A suction-driven pool cleaner rests on four flexible sheets that hold its suction. This one covers the floor behind the middle. Datum: floor level below the cleaner's centre; x sideways, y forward, in mm.

- The root lies in a 3 mm gap between two plates, 15 to 18 above the floor.
- Two 7 mm posts at (±45, −28.5) cross the gap and hold the sheet. Screw heads of 6.6 mm at (±31, −29) and a 7 mm boss at (0, −39.5) also stand in it. The rudder's 5 mm pin crosses it too, and swings on a 23 mm radius about the boss, up to 37° each way from straight ahead.
- A rudder swings below and needs a stream of water. Its top falls from 12.2 at y −49 to 7.3 at y −58.
- Side sheets lie over this one, their undersides 6.5 high at (±80, −130).
- At a wall it bends up 45° from about y −100.
- Lifting the cleaner can load the root with 60 N.
- Stay within x ±150 and y −220.
- Chlorinated water, sun, rough concrete, soft liners.
- 40,000 a year.

The sheet must bend often, slide on concrete and spare a liner, so it is injection moulded in TPU, 3 mm thick to fill the gap at its root. The mould parts in the middle of the sheet.

The root stays flat to y −46 on the centreline. The sheet then drops to 7.4 mm by y −65, which keeps it about 1 mm above the rudder's tail. From there it falls gently. The rear corners almost touch the floor, while the middle of the edge stays 1.5 mm above it and lets water in. A hollow ridge, 78 mm long and 4.2 mm high, leads that water forward to the rudder.

Five 7.3 mm holes clear the posts, screw heads and boss. With 60 N on two posts, each hole edge bears 60 / (2 × 7 × 3) = 1.4 MPa, which TPU carries easily.

The part in FreeCAD (millimetres):

```python
"""Rear disc."""

import math
import FreeCAD as App
import Part
from FreeCAD import Vector

PLAY = 0.15  # a side, in running fits
BOSS_R = 3.5
SHEET = 3
ROOT_Z = 18  # upper face of the root, which lies between the two plates
REAR_CENTRE = 110
REAR_PROFILE = [(110, ROOT_Z), (156, ROOT_Z, 4), (175, 7.4, 12), (325, SHEET)]
REAR_EDGE = [(0, -164), (30, -167), (57, -176), (78, -187), (93, -192), (109, -187), (131, -170)]
REAR_ROOT = [(126, -122), (68, -62), (68, -14), (24, -14), (20, -29)]
RIDGE_Y, RIDGE_L, RIDGE_H, RIDGE_R = -116, 78, 4.2, 22
HUB_SCREW = (31, -29)
REAR_POST = (45, -28.5)
RUDDER_Y = -39.5


def polygon(corners):
    """A face in the XZ plane through corners (x, z), or (x, z, radius)."""
    points, edges, ends = [Vector(c[0], 0, c[1]) for c in corners], [], []
    for k, c in enumerate(corners):
        p = points[k]
        if len(c) > 2:
            a = (points[k - 1] - p).normalize()
            b = (points[(k + 1) % len(points)] - p).normalize()
            half = a.getAngle(b) / 2
            reach = c[2] / math.tan(half)
            middle = p + (a + b).normalize() * (c[2] / math.sin(half) - c[2])
            ends.append((p + a * reach, middle, p + b * reach))
        else:
            ends.append((p,))
    for this, following in zip(ends, ends[1:] + ends[:1]):
        if len(this) > 1:
            edges.append(Part.Arc(*this).toShape())
        edges.append(Part.LineSegment(this[-1], following[0]).toShape())
    return Part.Face(Part.Wire(edges))


def across(half):
    """The points of a right half, with those of the left half before them."""
    return [(-x, y) for x, y in half[::-1] if x] + list(half)


def both(places):
    return [(side * x, y) for x, y in places for side in (1, -1)]


def turned(profile):
    """The solid of a profile of (radius, height) about the z axis."""
    return polygon(profile).revolve(Vector(0, 0, 0), Vector(0, 0, 1), 360)


def dished(profile, centre, down=0.0, bottom=-30):
    """All that lies under a disc's profile, lowered by down."""
    top = [(p[0], p[1] - down, *p[2:]) for p in profile]
    outline = [(0, bottom), (0, top[0][1]), *top[1 if top[0][1] == top[1][1] else 0:], (top[-1][0], bottom)]
    return turned(outline).translated(Vector(0, centre, 0))


def height_on(profile, centre, x, y):
    r = math.hypot(x, y - centre)
    a, b = next((a, b) for a, b in zip(profile, profile[1:]) if r <= b[0])
    return a[1] + (b[1] - a[1]) * (r - a[0]) / (b[0] - a[0])


def rear_relief(down, bottom=-50):
    """The rear disc's surface, with the ridge that leads water to the rudder."""
    slope = math.degrees(math.atan2(REAR_PROFILE[2][1] - REAR_PROFILE[3][1], REAR_PROFILE[3][0] - REAR_PROFILE[2][0]))
    r, half, sag = RIDGE_R - down, RIDGE_L * 0.65, RIDGE_H * 1.3 ** 2
    low, high = Vector(r - sag, 0, -half), Vector(r - sag, 0, half)
    arc = Part.Arc(low, Vector(r, 0, 0), high).toShape()
    sides = Part.makePolygon([high, Vector(0, 0, half), Vector(0, 0, -half), low])
    spindle = Part.Face(Part.Wire([arc] + sides.Edges)).revolve(Vector(0, 0, 0), Vector(0, 0, 1), 360)
    spindle.Placement = App.Placement(
        Vector(0, RIDGE_Y, height_on(REAR_PROFILE, REAR_CENTRE, 0, RIDGE_Y) + RIDGE_H - RIDGE_R),
        App.Rotation(Vector(1, 0, 0), slope - 90),
    )
    return dished(REAR_PROFILE, REAR_CENTRE, down, bottom).fuse(spindle)


def outline(start):
    """The disc's outline at height start: a smooth rear edge and a straight-sided root."""
    rear = [Vector(x, y, start) for x, y in across(REAR_EDGE)]
    root = [Vector(x, y, start) for x, y in REAR_ROOT + [(-x, y) for x, y in REAR_ROOT[::-1]]]
    curve = Part.BSplineCurve()
    curve.interpolate(rear)
    sides = Part.makePolygon([rear[-1]] + root + [rear[0]])
    return Part.Face(Part.Wire([curve.toShape()] + sides.Edges))


disc = rear_relief(0)
disc = disc.common(outline(-1).extrude(Vector(0, 0, 31)))
disc = disc.cut(rear_relief(SHEET))
for x, y in both([REAR_POST, HUB_SCREW]) + [(0, RUDDER_Y)]:
    disc = disc.cut(Part.makeCylinder(BOSS_R + PLAY, 60, Vector(x, y, -30)))  # over the posts and the screws' heads

result = disc
Part.show(result)
```
